Pairs of these jaws, one above and one below, hold a drone's landing gear to the flat plate under its body. Between them they grip a 20 mm round tube. The plate's underside is 13 mm above the tube's axis, and two M5 studs come down from it, 15 mm either side of the axis. The tube starts to bend 6 mm outward of the studs' line. A hard, level landing pushes the tube up with 380 N at each clamp; in flight only the gear's own weight hangs from it. The tube must not turn or slide. They work outdoors, and 2,400 a year are needed, all alike.

One shape can serve above and below if it is half the clamp, flat on its back. I mill it from 6061 as a block 10 mm along the tube, which keeps 1 mm clear of the bend, and 42 mm across the studs.

Each jaw starts 0.5 mm from the tube's axis, so a pair closes with 1 mm between its halves. The studs' pull then goes into gripping the tube instead of pressing jaw on jaw. The back is 13 mm from the axis, flat against the plate, with 3 mm of metal over the tube. Landing load simply passes through in compression: 380 N over 10 x 20 mm is about 2 MPa.

The two 5.5 mm holes leave 2.2 mm of wall beside the bore. The outline, bore included, is cut in one setting on edge, and the back's two edges that run along the tube are rounded 1 mm.

The model, in build123d:

```python
"""Clamp jaw. Half of a tube's clamp, drawn as the upper one; its origin is on the tube's axis, and the two halves stay a gap apart."""

from build123d import *

UP = (Align.CENTER, Align.CENTER, Align.MIN)
CLEAR = {2.5: 2.9, 3: 3.4, 4: 4.5, 5: 5.5, 6: 6.6}  # clearance holes
TUBE_D = 20
JAW = (10, 42, 12.5)
JAW_GAP = 0.5
JAW_BOLTS = 30

with BuildPart() as jaw:
    with Locations((0, 0, JAW_GAP)):
        Box(*JAW, align=UP)
    fillet(jaw.edges().filter_by(Axis.X).group_by(Axis.Z)[-1], 1)
    Cylinder(TUBE_D / 2, JAW[0], rotation=(0, 90, 0), mode=Mode.SUBTRACT)
    with Locations(*[(0, y, JAW_GAP + JAW[2]) for y in (-JAW_BOLTS / 2, JAW_BOLTS / 2)]):
        Hole(CLEAR[5] / 2)

result = jaw.part
```
